A coloured guard for the front of a toy robot's shin, just under the knee. It gives the leg its look, covers the seam between the shin's two halves, and takes the scuffs when something knocks against the shin.

Heights are from the floor; x is forward from the knee axis.
- The shin's front is curved both ways. On its middle line it lies at x = 28.2 at a height of 70 mm, 25.7 at 80 and 23 at 87. At 87 mm the shin is 34 mm wide.
- The shin's top edge is at about 88.3 mm in front.
- A slot on the seam, 1.6 mm wide, runs from 71 to 77 mm through the shin's 1.3 mm wall.
- The guard goes on last, from the front, and must sit straight without a jig.
- It must not come off in a child's fingers.
- One part fits both legs. 200,000 a year.

A flat plate would gap on a doubly curved shin, so the pad's back follows the shin's surface at 0.05 mm, the thickness of a cement film. Cemented this close, it leaves no gap for a fingernail, and no screw shows.

The pad is 1.85 mm thick: an even ABS shell that has some depth to scuff. Its outline is symmetric, so one mould serves both legs. It is 22 mm tall, and widens from about 12 mm at the bottom to 25 at the top. The top edge stops at 88 mm, just under the shin's rim.

A tongue on the back, 1.1 mm wide and 5.8 long, enters the slot, narrowed to 1.3 mm, with about 0.12 mm of play on each side. It sets the height. Alone it would let the pad turn by 2.4° either way (0.24 mm over 5.8), but the curved back centres the wide top on the shin, some 11 mm above the tongue's middle, and the two together hold the pad straight within 1°. So the operator only presses the pad home. A shallow slot-shaped recess decorates the front.

It is injection moulded and leaves the mould straight forward. A tongue of 1.4 mm, to fill the 1.6 mm slot, would be 76% as thick as the pad it stands on, and would show as a sink mark on the front; about 60% is the limit, so the tongue is 1.1 mm, or 59%. The shin's designer is asked to narrow the slot from 1.6 mm to 1.3 to match: left at 1.6, it would let the pad turn by 5° on its tongue (0.54 mm over 5.8). The rim, the recess and the tongue each have 1° of draft, so that they don't drag in the mould.

CAD program (CadQuery, mm):

```python
"""Knee pad."""

from math import copysign, cos, hypot, atan2, pi, radians, sin, tan
import cadquery as cq

WALL = 1.6
DRAFT = 0.6  # tilt of the shin's sections, greatest at its two ends
SKIN_DRAFT = 2  # shells, at the parting line
CEMENT = 0.05  # bond line under a trim
FAR = 60  # a length that passes through any piece
SHIN_FULLNESS = (3.3, 3)
SHIN = (  # z, calf, front, half width
    (45.5, -13, 18, 10), (46.3, -17, 22.5, 14.5), (48, -20.7, 26, 18.5), (51.5, -22.7, 28.2, 21), (60, -24, 29.2, 22), (70, -23.3, 28.2, 21),
    (80, -21.2, 25.7, 18.8), (87, -19, 23, 16.8), (93, -16.5, 20.5, 14.7))
TONGUE = 1.1  # the locating tongue: under 60% of the pad's thickness, so that no sink mark shows
PULL_DRAFT = 1  # rim, recess and tongue
KNEE_PAD_HALF, KNEE_PAD_TONGUE = ((5.8, 66), (13, 88)), (71, 77)
KNEE_PAD_RADIUS = 1.5


def running(steps):
    """The running total of the steps, from 0."""
    totals = [0]
    for step in steps:
        totals.append(totals[-1] + step)
    return totals


def place(totals, s):
    """The step that s falls in, and how far along that step it is."""
    i = min(sum(total <= s for total in totals) - 1, len(totals) - 2)
    return i, (s - totals[i]) / (totals[i + 1] - totals[i])


def evened(rows, count):
    """Rows at even steps, on curves that pass through the given ones and never overshoot them."""
    steps = [hypot(b[0] - a[0], max(abs(v - u) for u, v in zip(a[1:], b[1:]))) for a, b in zip(rows, rows[1:])]
    rates = [[(v - u) / h for u, v in zip(a, b)] for a, b, h in zip(rows, rows[1:], steps)]
    slopes = [rates[0], *([2 * p * q / (p + q) if p * q > 0 else 0 for p, q in zip(a, b)] for a, b in zip(rates, rates[1:])), rates[-1]]
    starts, out = running(steps), []
    for i in range(count):
        k, t = place(starts, i * starts[-1] / (count - 1))
        h = steps[k]
        out.append([(1 + 2 * t) * (1 - t) ** 2 * a + t * (1 - t) ** 2 * h * p + t * t * (3 - 2 * t) * b + t * t * (t - 1) * h * q
                    for a, b, p, q in zip(rows[k], rows[k + 1], slopes[k], slopes[k + 1])])
    return out


def arch(along, start, end, height, lean, tip):
    """Half a section: a superellipse over the parting plane. Its flanks lean in, and its plane tips, for draft."""
    middle, half, fine = (start + end) / 2, (end - start) / 2, []
    for k in range(201):
        turn = pi * (1 - cos(pi * k / 200)) / 2
        power = 2 / SHIN_FULLNESS[turn > pi / 2]
        rise = sin(turn) ** power if 0 < k < 200 else 0
        fine.append((middle + (half - lean * height * rise) * copysign(abs(cos(turn)) ** power, cos(turn)), height * rise))
    run = running([hypot(b[0] - a[0], b[1] - a[1]) for a, b in zip(fine, fine[1:])])
    points = []
    for k in range(11):
        i, share = place(run, run[-1] * k / 10)
        across, high = (a + (b - a) * share for a, b in zip(fine[i], fine[i + 1]))
        points.append(cq.Vector(across, high, along + tip * high))
    ways = [cq.Vector(-lean, way, tip * way).normalized() * (run[-1] / 10) for way in (1, -1)]
    return cq.Edge.makeSpline(points, tangents=ways, parameters=[float(k) for k in range(11)], scale=False)


def skin(inset):
    """The solid inside the shin's skin, set in by inset (out, if negative)."""
    rows, sections = evened(SHIN, 2 * len(SHIN)), []
    for k, row in enumerate(rows):
        before, after = rows[max(k - 1, 0)], rows[min(k + 1, len(rows) - 1)]
        growth = [way * (after[i] - before[i]) / (after[0] - before[0]) for i, way in ((1, -1), (2, 1), (3, 1))]
        shift = inset * sin(atan2(growth[0] + growth[1] + 2 * growth[2], 4))
        less = [inset * hypot(1, g) - g * shift for g in growth]
        lean = tan(radians(SKIN_DRAFT)) * min(hypot(1, growth[0]), 2)
        tip = tan(radians(DRAFT)) * (1 - 2 * k / (len(rows) - 1))
        half = arch(row[0] + shift, row[1] + less[0], row[2] - less[1], row[3] - less[2], lean, tip)
        sections.append(cq.Wire.assembleEdges([half, cq.Edge.makeLine(half.endPoint(), half.startPoint())]))
    # one half without its face on the parting plane, and its mirror image
    faces = [face for face in cq.Solid.makeLoft(sections).Faces() if face.Center().y > 0.1]
    return cq.Solid.makeSolid(cq.Shell.makeShell([*faces, *(face.mirror("XZ") for face in faces)]))


# the pad, from just behind its rearmost corners
corners = [*KNEE_PAD_HALF, *((-y, z) for y, z in KNEE_PAD_HALF[::-1])]
outline = cq.Sketch().polygon([*corners, corners[0]]).vertices().fillet(KNEE_PAD_RADIUS)
pad = (
    cq.Workplane("YZ", origin=(19, 0, 0))
    .placeSketch(outline)
    .extrude(FAR - 19, taper=PULL_DRAFT)
    .intersect(cq.Workplane(obj=skin(-1.9)))
    .cut(cq.Workplane(obj=skin(-CEMENT)))
)

# the tongue starts inside the trim, and narrows toward its tip
tongue_length = KNEE_PAD_TONGUE[1] - KNEE_PAD_TONGUE[0] - 0.2
narrowing = 2 * 10 * tan(radians(PULL_DRAFT))
tongue = (
    cq.Workplane("YZ", origin=(28.5, 0, sum(KNEE_PAD_TONGUE) / 2))
    .rect(TONGUE, tongue_length)
    .workplane(offset=-10)
    .rect(TONGUE - narrowing, tongue_length - narrowing)
    .loft(ruled=True)
    .intersect(cq.Workplane(obj=skin(-0.6)))
    .cut(cq.Workplane(obj=skin(WALL)))
)

# the recess widens forward
recess = (
    cq.Workplane("YZ", origin=(26, 0, 79.8))
    .slot2D(2 * 3.7 + 2.6, 2.6)
    .extrude(FAR - 26, taper=-PULL_DRAFT)
    .cut(cq.Workplane(obj=skin(-1.3)))
)

result = pad.union(tongue).cut(recess)
```
